- Holds a thin plastic body shell at a fixed distance from the side plate of an unmanned helicopter.
- Datum: the plate's outer face. An M3 stud stands 6.5 mm out of it.
- The shell's inner face lies 39.7 mm from the datum. A rubber washer, 7 mm across and 2 mm thick, sits between post and shell and is to be squeezed by 0.2 mm.
- An M3 screw comes through the shell and enters the post by 5.2 mm. It is undone for service.
- Load: a share of the 3 N from a 0.1 kg shell in 3 g turns, plus air load and vibration.
- Dry, -10 to 40 °C.
- 200 a year.

With a 2 mm washer squeezed to 1.8 mm, the post has to be 39.7 - 1.8 = 37.9 mm long. An 8 mm round bar gives the 7 mm washer full support and a broad foot on the plate.

Both ends have M3 threads 7.5 mm deep. The 6.5 mm stud therefore cannot bottom before the foot is tight, and the shell's screw has 2.3 mm to spare. Aluminium 6061 takes a thread that bears repeated opening better than one cut in plastic, at about 5 g a post. It is turned from bar with 0.3 mm chamfers and tumbled.

CAD program (build123d, mm):

```python
"""Front post."""

import math
from itertools import accumulate
from build123d import *

FRONT_SCREW = (-165, 80, 71.2, 72.4)
POST_D = 8
POST_THREAD = 7.5
CUSHION_T = 2
CUSHION_SQUEEZE = 0.2
PITCH = {2: 0.4, 3: 0.5, 4: 0.7, 5: 0.8, 6: 1}
EDGE = 0.3
FRAME_Y = 30
PLATE_T = 1.5


def outline(corners, plane=Plane.XY):
    """A sketch through corners (u, v) or (u, v, radius)."""
    if sum(a[0] * b[1] - b[0] * a[1] for a, b in zip(corners, corners[1:] + corners[:1])) < 0:
        corners = corners[::-1]
    with BuildSketch(plane) as sketch:
        Polygon(*[c[:2] for c in corners], align=None)
        for u, v, *radius in corners:
            if radius and radius[0]:
                fillet(sketch.vertices().sort_by_distance((u, v, 0))[0], radius[0])
    return sketch.sketch


def length_of(turned):
    return sum(step[-1] for step in turned[0])


def half_section(turned, edge=EDGE):
    """Corners (r, z) of a turned piece, up the outside and down the inside, with its outer edges chamfered."""
    chains = []
    for steps in turned[0], turned[1] or [(0, length_of(turned))]:
        ends = [0, *accumulate(step[-1] for step in steps)]
        chains.append([p for step, a, b in zip(steps, ends, ends[1:]) for p in (Vector(step[0] / 2, a), Vector(step[-2] / 2, b))])
    ring = chains[0] + chains[1][::-1]
    ring = [p for k, p in enumerate(ring) if (p - ring[k - 1]).length > 1e-6]
    out = []
    for a, p, b in zip(ring[-1:] + ring, ring, ring[1:] + ring[:1]):
        u, v = p - a, b - p
        outer = p in chains[0] or p in (chains[1][0], chains[1][-1])
        square = outer and p.X > 0 and u.normalized().cross(v.normalized()).Z > 0.99 and min(u.length, v.length) > 2.6 * edge > 0
        out += [p - u.normalized() * edge, p + v.normalized() * edge] if square else [p]
    return [(round(p.X, 4), round(p.Y, 4)) for p in out]


def section(turned, edge=EDGE):
    return outline(half_section(turned, edge), Plane.XZ)


def on(origin, z_dir=(0, 0, 1), x_dir=None):
    """The place whose z axis points that way."""
    return Plane(origin, x_dir=x_dir, z_dir=z_dir).location


def sink(places, corners):
    """Takes a round hole of that half section out of the piece at each place; the place's z axis points out of the face."""
    cutter = Solid.revolve(Face(Wire.make_polygon([(r, 0, z) for r, z in corners])), 360, Axis.Z)
    add([cutter.moved(place) for place in places], mode=Mode.SUBTRACT)


def tapped(places, d, depth):
    """A blind thread, with the tap drill's run-out and point under it."""
    core, floor = (d - PITCH[d]) / 2, depth + 3 * PITCH[d]
    sink(places, [(0, 0), (d / 2, 0), (d / 2, -depth), (core, -depth), (core, -floor), (0, -floor - core * math.tan(math.radians(20)))])


def post_steps(screw):
    return [(POST_D, round(screw[2] - CUSHION_T + CUSHION_SQUEEZE - FRAME_Y - PLATE_T, 1))], []


screw = FRONT_SCREW

steps = post_steps(screw)
with BuildPart() as piece:
    revolve(section(steps), Axis.Z)
    tapped([on((0, 0, 0), (0, 0, -1)), on((0, 0, length_of(steps)))], 3, POST_THREAD)

result = piece.part
```
